Where a 5.5 mm lead leaves a motor housing, a block has to cover the window, press a rubber seal and hold the lead against a 100 N pull, a push and a twist. There are two on each motor, 40,000 a year.

Take the block's underside and the midpoint between its screws as datum. Two M2.5 screws stand 10.5 mm either side. The window between them is a slot with round ends, 11 mm across and 7.5 mm from front to back, with its middle 0.5 mm ahead. The seal's sheet is 1.0 mm thick, has 5.2 mm holes round the screws and must be squeezed to 0.8 mm. On one seat a housing seam crosses 7 mm behind the screw line, and the seal has to work ahead of it.

The lead leaves forwards, rising 20°; its axis is 5 mm up at 8.5 mm ahead. There the seal has a round-topped grommet, 9.2 mm wide at its foot and narrowing to 8.6 mm, 9.05 mm high and 1.9 mm long. A brass flange, 11.5 x 6.5 x 1 mm, is crimped on the lead 3.4 mm further in. Height above the housing: 20 mm at most.

Glass-filled, flame-retardant PA6 is stiff enough to press the seal and insulates the cores. One moulding does both places, parted at the underside, with a core forming the room and the outlet's arch.

Two 5 mm collars stand 0.8 mm below the underside and stop on the metal, so the screws can't crush the sheet. The arch is 9.0 mm wide at its foot, narrows to 8.4 mm and is 8.9 mm high. That is a little smaller than the grommet, and closes it round the lead. A cross rib 4.8 mm behind the screws presses the sheet ahead of the seam.

Two ribs hold the brass flange in a pocket. Each overlaps it by 1.15 mm, so 100 N gives 100 / (2 x 1.15 x 6.5) = 7 MPa. The pocket's front and back take pull and push, and its sides take twist.

The block is 30 x 17 x 10.8 mm with walls of about 1.7 mm. Its sides and back slope, and the screw heads sink into pockets.

The model, in CadQuery:

```python
"""Cable block."""

import math
import cadquery as cq

SHEET_SET = 0.8
CLEARANCE = {2.5: 2.9, 3: 3.4, 4: 4.5}
BLOCK_W, BLOCK_L, BLOCK_H, BLOCK_TOP_W, BLOCK_FOOT = 30, 17, 10.8, 15, 1.2
BLOCK_CREASE, BLOCK_BEVEL, BLOCK_FACET = 4.2, 4.2, 1
BLOCK_SCREW_X, BLOCK_POCKET_D, BLOCK_SEAT = 10.5, 5.4, 2.5
BLOCK_WALL, BLOCK_STOP_D = 1.7, 5
BLOCK_RIB_Y, BLOCK_RIB_T = -4.8, 1.1            # presses the seal's sheet ahead of the housing's seam
LEAD_RISE = 20
OUTLET_Z = 5
GROMMET_W = 8.4
GROMMET_L = 2
ANCHOR_W, ANCHOR_H, ANCHOR_T, ANCHOR_AT = 11.5, 6.5, 1, 3.4     # crimp flange, and its depth behind the outlet
CHEEK_X, CHEEK_T = 4.6, 2.5                     # the ribs that hold the crimp flange


def polar(r, angle):
    return r * math.cos(math.radians(angle)), r * math.sin(math.radians(angle))


def block_form(inset, bottom):
    """The block's faceted form, or the room that lies a wall's thickness inside it."""
    w, top_w, l, h = BLOCK_W / 2 - inset * 1.25, BLOCK_TOP_W / 2 - inset / 2, BLOCK_L / 2 - inset, BLOCK_H - inset
    foot, crease, draft = BLOCK_FOOT - inset / 8, BLOCK_CREASE - inset / 4, 0.03
    side = (
        cq.Workplane("YZ")
        .polyline([(-l, bottom), (l, bottom), (l - h * draft, h), (BLOCK_BEVEL * (h - crease) / (BLOCK_H - BLOCK_CREASE) - l, h), (crease * draft - l, crease)])
        .close()
        .extrude(BLOCK_W, both=True)
    )
    form = (
        cq.Workplane("XZ")
        .polyline([(-w, bottom), (w, bottom), (w - foot * draft, foot), (top_w, h), (-top_w, h), (foot * draft - w, foot)])
        .close()
        .extrude(BLOCK_L, both=True)
        .intersect(side)
    )
    if not inset:
        form = form.edges().filter(lambda e: e.Center().y < -l / 2 and abs(e.Center().x) > top_w).chamfer(BLOCK_FACET)
    return form


def arch(width, top, y0, y1):
    """The outlet's round-topped section, from y0 to y1."""
    return (
        cq.Workplane("XZ", origin=(0, y0, 0))
        .polyline([(-width / 2 - 0.3, 0), (width / 2 + 0.3, 0), (width / 2, top), (-width / 2, top)])
        .close()
        .extrude(y0 - y1)
        .edges("|Y")
        .edges(">Z")
        .fillet(3)
    )


def rib(x, y, width, length):
    """A rib as high as the block, which widens upwards by 1 degree a side."""
    flare = 2 * BLOCK_H * math.tan(math.radians(1))
    return (
        cq.Workplane("XY", origin=(x, y, 0))
        .rect(width, length)
        .workplane(offset=BLOCK_H)
        .rect(width + flare, length + flare)
        .loft(ruled=True)
    )


def screw_post(x):
    """The slot-shaped post around a screw, which widens upwards by 1.5 degrees a side."""
    width = BLOCK_POCKET_D + 2.4
    flare = 2 * BLOCK_H * math.tan(math.radians(1.5))
    return (
        cq.Workplane("XY", origin=(x, 0, 0))
        .slot2D(4 + width, width)
        .workplane(offset=BLOCK_H)
        .slot2D(4 + width + flare, width + flare)
        .loft(ruled=True)
    )


BLOCK_SCREWS = [(BLOCK_SCREW_X, 0), (-BLOCK_SCREW_X, 0)]
OUTLET_TOP = BLOCK_H - BLOCK_WALL - 0.2
OUTLET = cq.Plane(origin=(0, BLOCK_L / 2, OUTLET_Z), xDir=(1, 0, 0), normal=(0, *polar(1, LEAD_RISE)))


def block_room():
    room = block_form(BLOCK_WALL, 0)
    for side in (1, -1):
        room = room.cut(screw_post(side * (BLOCK_SCREW_X + 2)))
    room = room.cut(rib(0, BLOCK_RIB_Y, BLOCK_W, BLOCK_RIB_T))
    for x in (-BLOCK_W / 2, BLOCK_W / 2):
        room = room.cut(rib(x, BLOCK_RIB_Y / 2, BLOCK_W - 2 * BLOCK_SCREW_X + BLOCK_POCKET_D, -BLOCK_RIB_Y))
    # Two ribs with a pocket for the crimp flange take pull, push and twist of the lead
    for side in (1, -1):
        room = room.cut(rib(side * (CHEEK_X + CHEEK_T / 2), BLOCK_L / 4, CHEEK_T, BLOCK_L / 2))
    low, high, back = (OUTLET.toWorldCoords((0, y, -z)).toTuple()[1:] for y, z in
                       ((ANCHOR_H / 2 + 1, ANCHOR_AT), (-ANCHOR_H / 2 - 0.1, ANCHOR_AT), (-ANCHOR_H / 2 - 0.1, ANCHOR_AT + ANCHOR_T + 0.2)))
    pocket = (
        cq.Workplane("YZ")
        .polyline([low, high, back, (back[0] - 0.15, low[1])])
        .close()
        .extrude(ANCHOR_W / 2 + 0.15, both=True)
    )
    return room.union(pocket)


screw_pockets = (
    cq.Workplane("XY", origin=(0, 0, BLOCK_SEAT))
    .pushPoints(BLOCK_SCREWS)
    .circle(BLOCK_POCKET_D / 2 - 0.1)
    .extrude(BLOCK_H, taper=-1)
)
# Two collars stop on the metal and set the seal's squeeze
collars = (
    cq.Workplane("XY")
    .workplane(invert=True)
    .pushPoints(BLOCK_SCREWS)
    .circle(BLOCK_STOP_D / 2)
    .extrude(SHEET_SET, taper=2)
)

block = (
    block_form(0, 0)
    .cut(block_room())
    .cut(arch(GROMMET_W, OUTLET_TOP, BLOCK_L / 2 - GROMMET_L, BLOCK_L))
    .cut(screw_pockets)
    .union(collars)
    .copyWorkplane(cq.Workplane("XY", origin=(0, 0, BLOCK_H)))
    .pushPoints(BLOCK_SCREWS)
    .hole(CLEARANCE[2.5])
)

result = block
```
